Close the underside of a pump's moving block, so that the half nuts and cam inside can't fall out and their grease stays in.

The datum is the lead screw's axis at the block's middle: x along the screw, y rear, z up, mm. The block has a recess in its underside, 22.6 × 80.6 with 4.3 corner radii, centred at y = 13. Its floor, on which the cover bears, is at z = −11; the block's underside is at z = −14.5. Three M2.5 threads open in that floor, at (−6, −22.5), (6, −22.5) and (0, 49.5). The button heads of their screws are 1.4 high.

Nothing may stand below the block's underside, since a deck passes 1.5 beneath it. The cover carries the loose parts, about 0.1 kg, which slide on it. It also keeps the half nuts from turning with the screw, whose torque reaches 0.4 N m at a stall; across the thread's 9 mm, that presses them down on the cover with up to 45 N. It comes off when the nut is changed. 400 a year, indoors, with spills possible.

Depth decides the thickness. The recess is 3.5 mm deep and the screw heads take 1.4 mm, so a 2 mm plate leaves 0.1 mm before the heads would show below the block. Strength is no concern: 45 N midway between the front screws and the rear one, 72 mm apart, puts 810 N mm on a section of 22 × 2 mm. That is 55 MPa, of the 140 or more that DC01 bears, and bends the plate by 0.1 mm.

It is a flat laser-cut blank of DC01, 22 × 80 mm with 4 mm corners, which leaves 0.3 mm all round in the recess. The three holes are 2.9 mm for M2.5 screws.

The half nuts slide on its upper face, so the blank is tumbled to take off the laser's burr. Zinc plating then keeps it from rusting if a spill gets under the block.

The part in CadQuery (millimetres):

```python
"""Nut cover. x and y are the brief's; z counts from the cover's lower face, which lies at the brief's z = -13."""

import cadquery as cq

CLEAR = {2.5: 2.9, 3: 3.4, 4: 4.5}
ROD_Y = 49.5
COVER = (22, 80)
COVER_T = 2
COVER_Y = 13
COVER_R = 4
COVER_SCREWS = [(-6, -22.5), (6, -22.5), (0, ROD_Y)]

result = (
    cq.Workplane("XY")
    .center(0, COVER_Y)
    .rect(*COVER)
    .extrude(COVER_T)
    .edges("|Z")
    .fillet(COVER_R)
    .workplane(origin=(0, 0, 0))
    .pushPoints(COVER_SCREWS)
    .circle(CLEAR[2.5] / 2)
    .cutThruAll()
)
```
